Design the end piece of a slim robot arm, into which the lab screws its probes. People hold it in their fingers while they change a probe, so it should be at least 25 mm long. It may be up to 15 mm across, and it hangs at the far end of the arm, so keep it under 15 g.

Datum: rear face on the axis. Behind it is a flat steel collar with an oblong key, 3.17 mm wide and 1.2 mm high, its end centres at x = 0 and x = 2. On the axis the key has an M1.6 thread, which is open for 2.8 mm from the key's top. The probes have 6 mm of M4 thread and come in from the front on the same axis. The piece must come off without touching the joint behind. 20 a year, for a dry lab.

Mass decides the material. At 13.5 mm across and 32 mm long, the piece has a volume of 4.3 cm³ after drilling. That is 11.5 g in aluminium 6061-T6 and 34 g in steel, so it is aluminium, turned from bar.

One axial hole does two jobs. M4 needs a 3.3 mm core hole, and the head of an M1.6 cap screw is 3 mm across. So I drill 3.3 mm from the front down to 2.1 mm above the rear face, where the screw's head seats, and tap only the first 7.5 mm. The screw goes in first and the probe after it.

In the rear face a pocket, 3.2 mm wide and 1.3 mm deep, takes the key with 0.03 mm of side play. It is 0.1 mm deeper than the key is high, so the flat faces carry the load. The ends have 0.3 mm chamfers for the fingers.

The model, in build123d:

```python
"""End cylinder."""

from build123d import *

KEY_W = 3.2
KEY_RUN = 2
KEY_POCKET = 1.3
KEY_SEAT = 2.1
KEY_CLEAR = 1.8
KEY_BORE = 3.3
LOAD_D, LOAD_L, LOAD_EDGE = 13.5, 32, 0.3
STUD_D = 4
STUD_TAP = 7.5
ON_Z = (Align.CENTER, Align.CENTER, Align.MIN)


def key_outline(x, z, play=0):
    """The oblong key, whose screw stands at x."""
    with BuildSketch(Plane.XY.offset(z), mode=Mode.PRIVATE) as sketch:
        with Locations((x + KEY_RUN / 2, 0)):
            SlotCenterToCenter(KEY_RUN, KEY_W - play)
    return sketch.sketch


with BuildPart() as load:
    Cylinder(LOAD_D / 2, LOAD_L, align=ON_Z)
    chamfer(load.edges().filter_by(GeomType.CIRCLE), LOAD_EDGE)
    with Locations((0, 0, LOAD_L)):
        CounterBoreHole(KEY_CLEAR / 2, KEY_BORE / 2, LOAD_L - KEY_SEAT)
        Hole(STUD_D / 2, STUD_TAP)
    extrude(key_outline(0, 0), KEY_POCKET, mode=Mode.SUBTRACT)

result = load.part
```
